Design the turning output of a robot joint. It takes torque from a thin flexible gear cup to the next link: 27 N m on average, 37 at peak, 42 in an emergency stop. z = 0 is the output face, z runs inward.

The link has a pilot bore of 18.04 mm, 2.3 deep, six 3.4 mm holes on Ø34, at 30°, 90° and so on, and a 3.1 mm locating hole on the same circle at 180°. A lip seal for Ø40 runs from z = 1.5 to 4. Behind it a fixed shoulder of Ø35.5 bore starts at z = 4.5. The crossed roller bearing has a 25 mm bore, lies from z = 6 to 14, and its inner ring may be shouldered up to Ø28.5. Then come a 1.5 mm retainer and the cup's 2 mm boss, with an 11 mm bore and eight 4.5 mm holes on Ø19.5. A 7.94 mm cable tube is bonded through the middle. We build 900 a year.

The tight spot is the hub: eight screws have to fit between the cable tube and the bearing's bore. With M4 threads on Ø19.5, only 12.5 − 11.75 = 0.75 mm stays between thread and bearing seat. That calls for 42CrMo4, not aluminium, and it remains the thinnest place.

The cup is held by friction. Eight M4 × 10 screws at 4.1 kN each give 8 × 4,100 × 0.15 × 0.00975 = 48 N m, against 42 needed. They go 6.5 mm into the hub.

The part is turned, threaded on the mill, then ground: 25.01 mm for a press fit in the bearing, and the Ø40 rim on which the seal runs. A 10.98 mm spigot centres the cup, and an Ø18 pilot, 2 mm high, centres the link. The 4 mm rim has six M3 threads right through, and a 2.98 mm hole in which a dowel is pressed.

CAD program (CadQuery, mm):

```python
"""Large output flange. The crossed rollers are pressed on its hub, and its spigot centres the flexspline."""

import math
import cadquery as cq

PITCH = {2: 0.4, 2.5: 0.45, 3: 0.5, 4: 0.7, 5: 0.8}
TAP_DRILL = {2: 1.6, 2.5: 2.05, 3: 2.5, 4: 3.3, 5: 4.2}
LEAD_IN = 0.4

cup_bolts = 19.5
cup_screw = 4
cup_screw_l = 10
rollers = (25, 41, 8)  # the crossed roller bearing: bore, outside, width
shoulders = (28.5, 35.5)  # diameters that bear on its inner and its outer ring
output_d = 40
output_bolts = 34

LIP_END = 4  # inner face of the lip that a cartridge is screwed to
PILOT_D = 18
PILOT_H = 2
DOWEL_SEAT = 2.98
ROLLERS_Z = 6
RETAINER_T = 1.5
GEAR_SLIP = 0.02
CUP_BORE = 11
CUP_BOSS_T = 2
TUBE_SEAT = 8

bearing_end = ROLLERS_Z + rollers[2]
cup_z = bearing_end + RETAINER_T


def section(*points):
    """The half section (r, z) of a round piece."""
    return cq.Workplane("XZ").polyline(points).close()


def tapped(d, screw_in):
    """A blind thread for a screw that goes so far in, with the tap drill's run-on and point."""
    thread, core = round(screw_in + 2 * PITCH[d], 1), TAP_DRILL[d] / 2
    floor = round(thread + 2 * PITCH[d], 1)
    point = floor + core * math.tan(math.radians(20))
    return section(
        (0, 0), (d / 2, 0), (d / 2, -thread), (core, -thread), (core, -floor), (0, -point)
    ).revolve(360, (0, 0, 0), (0, 1, 0)).val()


r = output_d / 2
hub = (rollers[0] + 0.01) / 2
stop = shoulders[0] / 2
spigot = (CUP_BORE - GEAR_SLIP) / 2
end = cup_z + CUP_BOSS_T

flange = section(
    (TUBE_SEAT / 2, -PILOT_H),
    (PILOT_D / 2 - LEAD_IN, -PILOT_H),
    (PILOT_D / 2, LEAD_IN - PILOT_H),
    (PILOT_D / 2, 0),
    (r - LEAD_IN, 0),
    (r, LEAD_IN),
    (r, LIP_END),
    (stop, LIP_END),
    (stop, ROLLERS_Z),
    (hub, ROLLERS_Z),
    (hub, bearing_end - 0.3),
    (hub - 0.3, bearing_end),
    (spigot, bearing_end),
    (spigot, end - 0.3),
    (spigot - 0.3, end),
    (TUBE_SEAT / 2, end),
).revolve(360, (0, 0, 0), (0, 1, 0))

output_holes = cq.Workplane("XY").polarArray(output_bolts / 2, 30, 360, 6).circle(3 / 2).extrude(LIP_END)
dowel_hole = cq.Workplane("XY").center(-output_bolts / 2, 0).circle(DOWEL_SEAT / 2).extrude(LIP_END)
flange = flange.cut(output_holes).cut(dowel_hole)

cup_hole = tapped(cup_screw, cup_screw_l - CUP_BOSS_T - RETAINER_T)
flange = (
    flange.copyWorkplane(cq.Workplane("XY", origin=(0, 0, bearing_end)))
    .polarArray(cup_bolts / 2, 0, 360, 8)
    .cutEach(lambda loc: cup_hole.moved(loc), True)
)

result = flange
```
